This latch holds a drawout cradle in its case. It must not open while the connecting plug is in, and the plug must not go in while it is open.

Datum: the pivot's axis, on the front face of the cradle's bar. The pivot is a 4 mm shoulder screw with a wave washer. Outward, a fixed guide 4 mm thick stands from 24 to 28 mm. It has a notch, open at the top, from 0.2 mm below pivot height to 2.8 mm above, which runs from 2.4 mm behind the bar's face to 2.1 mm ahead. The bar backs the latch out to 23.3 mm. Inward, the middle of the plug is 42 mm away; its top is 8.8 mm below the pivot and it reaches 19 mm ahead of the bar. A 4 mm handle leg stands 18 mm inward and 7.5 mm up. Allow for a 50 N tug on the cradle. It is worked by thumb, indoors; 2,000 a year.

A rocking lever does both jobs: its outer end rises from the notch only if its inner end drops into the plug's space. Clearing 3 mm at 24 mm takes about 7 degrees, and the toe 42 mm away then drops 5 mm. With the plug in, the toe has only 0.5 mm, so the tongue keeps more than 2 mm of its hold. When open, the toe bars the slot.

It is laser-cut from 1.5 mm mild steel, bent once and zinc-plated; no press tool is needed. The tongue is 3.4 mm high and reaches 27.3 mm. The bar backs it almost to the guide, so a 50 N tug, taken at the middle of its hold on the guide, bends it over only 2.35 mm, at about 92 MPa.

The arm is 9 mm high and passes 1 mm under the handle leg. The toe is 12 mm wide, and beyond the bend it runs forward and up as a thumb tab. The pivot hole is 4.2 mm.

CAD program (OpenSCAD, mm):

```openscad
// Lower latch. Its tongue lies in a guide's notch, and its toe 0.5 over the plug: it can't open until the plug is out, and bars the slot while it is open.
// From the pivot's axis on the bar's face, x runs outward, y up and z forward.

$fn = 96;

CASE_W = 143;
SHEET = 1.5;
BEND_R = 1.5;
INNER_W = CASE_W - 2 * SHEET;
PLAY = 0.3;
ROW_Z = [14, 30];
LINK_Z = (ROW_Z[0] + ROW_Z[1]) / 2;
LINK_T = 1.8;
BRUSH_T = 0.8;
CROWN_H = 7.5;
SEAT_Z = LINK_Z + LINK_T / 2;
CROWN_Z = SEAT_Z + BRUSH_T + CROWN_H;
PLUG_T = 6;
STRIP_T = 0.5;
PLUG_Z = CROWN_Z + STRIP_T + PLUG_T / 2;
RAIL_Z = PLUG_Z + PLUG_T / 2 + PLAY;
RUNNER_H = 4;
TRACK_Z = RAIL_Z + RUNNER_H + PLAY;
TRACK_H = 7;
NOTCH = 3;
LATCH_T = 1.5;
LOCK_X = -42;
LOCK_Z = 46.5;

tip = INNER_W / 2 - 0.7 + LOCK_X;
low = TRACK_Z + TRACK_H - NOTCH - LOCK_Z;
toe = PLUG_Z + PLUG_T / 2 + 0.5 - LOCK_Z - 0.9;

// Points of an arc about centre, from angle a to angle b
function arc(centre, r, a, b) =
    let (n = ceil(abs(b - a) * $fn / 360))
    [for (i = [0:n]) centre + r * [cos(a + (b - a) * i / n), sin(a + (b - a) * i / n)]];

module lever() {
    corner_r = 3;
    linear_extrude(LATCH_T)
        difference() {
            polygon(concat(
                [
                    [LOCK_X - 6, -4.5],
                    [14, -4.5],
                    [tip - 5, low],
                    [tip, low],
                    [tip, low + 3.4],
                    [tip - 5, low + 3.4],
                    [14, 4.5]
                ],
                arc([LOCK_X - 6 + corner_r, 4.5 - corner_r], corner_r, 90, 180)
            ));
            circle(r = 2.1);
        }
}

// Section of the folded toe: straight down from the lever, then forward and up at 30 degrees from level
outer_r = BEND_R + LATCH_T;
bend_y = toe + (BEND_R + LATCH_T / 2) * tan(60);
end_y = toe + 13 * tan(30);
end_z = LATCH_T / 2 + 13;
c = cos(30);
s = sin(30);

module fold() {
    translate([LOCK_X, 0, 0])
        rotate([90, 0, 90])
            linear_extrude(12, center = true)
                polygon(concat(
                    [[0, 0]],
                    arc([bend_y, outer_r], outer_r, 270, 150),
                    [
                        [end_y - LATCH_T / 2 * c, end_z + LATCH_T / 2 * s],
                        [end_y + LATCH_T / 2 * c, end_z - LATCH_T / 2 * s]
                    ],
                    arc([bend_y, outer_r], BEND_R, 150, 270),
                    [[0, LATCH_T]]
                ));
}

union() {
    lever();
    fold();
}
```
